This piece joins a drone's folding arm to its hub. Take the pivot's axis as datum, x outward along the arm. The pivot is a fixed 6 mm post between two plates whose inner faces are 22 mm apart. The arm is a carbon tube, 16 mm outside and 14 inside, whose end stands at x = 16.

Two 2.4 mm power leads, 4.5 mm either side of the post's axis, and a 1.4 mm signal lead run from the hub past the post into the tube. A plug of 10.2 x 5.2 mm is threaded through first. When the arm is spread, a 5 mm steel pin, square to the plates at x = 34 and 13.65 mm to one side, must stop it from folding. Half the arms fold left, half right.

The rotor lifts with 15 N at x = 297.5. Outdoors, dry; 8,000 a year.

Leads on both sides of the post rule out a solid hub, so the root is a fork: two eyes, 3.65 mm thick and 14.4 mm apart, with 6.3 mm holes, and behind them a socket for the tube. Overall height is 21.7 mm, which leaves 0.3 mm of play between the plates.

The tube is bonded over 20 mm, with an M2.5 cross bolt through two bosses as a second hold. The wall round it is 2 mm or more. Lift tips the root until its outer rim bears on the upper plate and its heel on the lower: 15 x 305.5 / 44 = 104 N. The rim is therefore brought out to the full height.

Flat pads, 11 mm from the axis, meet the steel pin with 0.15 mm to spare. They are on both sides, so one moulding serves left and right arms. Glass-filled nylon suits the volume and slides well on the post. Pivot and cross holes are drilled in a jig, to keep them square to each other.

CAD program (CadQuery, mm):

```python
"""Arm root."""

import math
import cadquery as cq

TUBE_D = 16
TUBE_WALL = 1
CLEAR = {2: 2.2, 2.5: 2.7, 3: 3.2, 4: 4.3}  # clearance holes, ISO 273 fine
LEAD_IN = 0.4
LOCK_D = 5
CORE_DRAFT = 0.6
SIDE_DRAFT = 1
HUB_GAP = 22
POST_D, ROOT_PLAY = 6, 0.3
ROOT_D, ROOT_EYE_D, ROOT_FORK = 20.4, 16, 14.4
ROOT_BARREL, ROOT_SEAT, ROOT_BOLT, ROOT_END, ROOT_BOSS_W = 12, 16, 26, 36, 21
ROOT_PAD, ROOT_PAD_H = 11, 12  # flat on the root that the steel pin bears on
EAR_D = 7
DRAFT = 2
GLUE_GAP = 0.1


def lean(angle):
    return math.tan(math.radians(angle))


def cone(start, way, diameter, length, angle):
    """A drafted rod, which widens by the angle along its way."""
    r = diameter / 2
    return cq.Workplane(obj=cq.Solid.makeCone(r, r + length * lean(angle), length, cq.Vector(*start), cq.Vector(*way)))


def lead_in(mouth, way, diameter, size=LEAD_IN):
    return cone(mouth, way, diameter + 2 * size, 2 * size, -45)


X = (1, 0, 0)


def root_room():
    """The arm root's seat for its tube, and the way on for the leads."""
    return (
        cone((ROOT_BARREL - 1, 0, 0), X, TUBE_D - 2 * TUBE_WALL, ROOT_SEAT - ROOT_BARREL + 1, CORE_DRAFT)
        .union(cone((ROOT_SEAT, 0, 0), X, TUBE_D + GLUE_GAP / 2, ROOT_END - ROOT_SEAT, CORE_DRAFT))
        .union(cone((ROOT_END - 2 * LEAD_IN, 0, 0), X, TUBE_D - LEAD_IN, 2 * LEAD_IN, 45))
    )


def arm_root_moulding():
    """A socket with a fork: the leads pass either side of the pivot post."""
    top, gap, back = (HUB_GAP - ROOT_PLAY) / 2, ROOT_FORK / 2, -ROOT_EYE_D
    fork = (
        cq.Workplane("XZ")
        .moveTo(ROOT_SEAT + 3, top)
        .lineTo(back, top)
        .lineTo(back, gap)
        .lineTo(ROOT_BARREL - 1, gap)
        .tangentArcPoint((1, -1))
        .lineTo(ROOT_BARREL, 1 - gap)
        .tangentArcPoint((-1, -1))
        .lineTo(back, -gap)
        .lineTo(back, -top)
        .lineTo(ROOT_SEAT + 3, -top)
        .close()
        .extrude(ROOT_EYE_D / 2, both=True, taper=CORE_DRAFT)
    )
    eye = (
        cq.Workplane("XY", origin=(ROOT_END / 2, 0, 0))
        .slot2D(ROOT_END + ROOT_EYE_D, ROOT_EYE_D)
        .extrude(HUB_GAP, both=True)
    )
    r, rim = ROOT_D / 2, ROOT_END - 4  # the rim leads the rotor's lift into the upper plate
    barrel = (
        cq.Workplane("XY")
        .polyline([
            (ROOT_BARREL + 0.5, 0), (ROOT_BARREL + 0.5, gap), (ROOT_SEAT - 1, r),
            (rim - 1, r), (rim, top), (ROOT_END, top), (ROOT_END, 0),
        ])
        .close()
        .revolve(360, (0, 0, 0), (1, 0, 0))
    )
    pad = (
        cq.Workplane("XZ", origin=(ROOT_END, 0, 0))
        .placeSketch(cq.Sketch().rect(2 * LOCK_D + 1, ROOT_PAD_H).vertices().fillet(1))
        .extrude(ROOT_PAD, both=True, taper=SIDE_DRAFT)
        .cut(cq.Workplane("YZ", origin=(ROOT_END, 0, 0)).rect(3 * ROOT_PAD, 3 * ROOT_PAD).extrude(ROOT_PAD))
    )
    root = fork.intersect(eye).union(barrel).union(pad)
    for side in (-1, 1):
        root = root.union(cone((ROOT_BOLT, 0, 0), (0, side, 0), EAR_D, ROOT_BOSS_W / 2, -DRAFT))
    return root.cut(root_room())


root = (
    arm_root_moulding()
    .cut(cq.Workplane("XZ", origin=(ROOT_BOLT, 0, 0)).circle(CLEAR[2.5] / 2).extrude(ROOT_D, both=True))
    .cut(cq.Workplane("XY").circle((POST_D + ROOT_PLAY) / 2).extrude(HUB_GAP, both=True))
)
for side in (-1, 1):
    root = root.cut(lead_in((0, 0, side * (HUB_GAP - ROOT_PLAY) / 2), (0, 0, -side), POST_D + ROOT_PLAY))

result = root
```
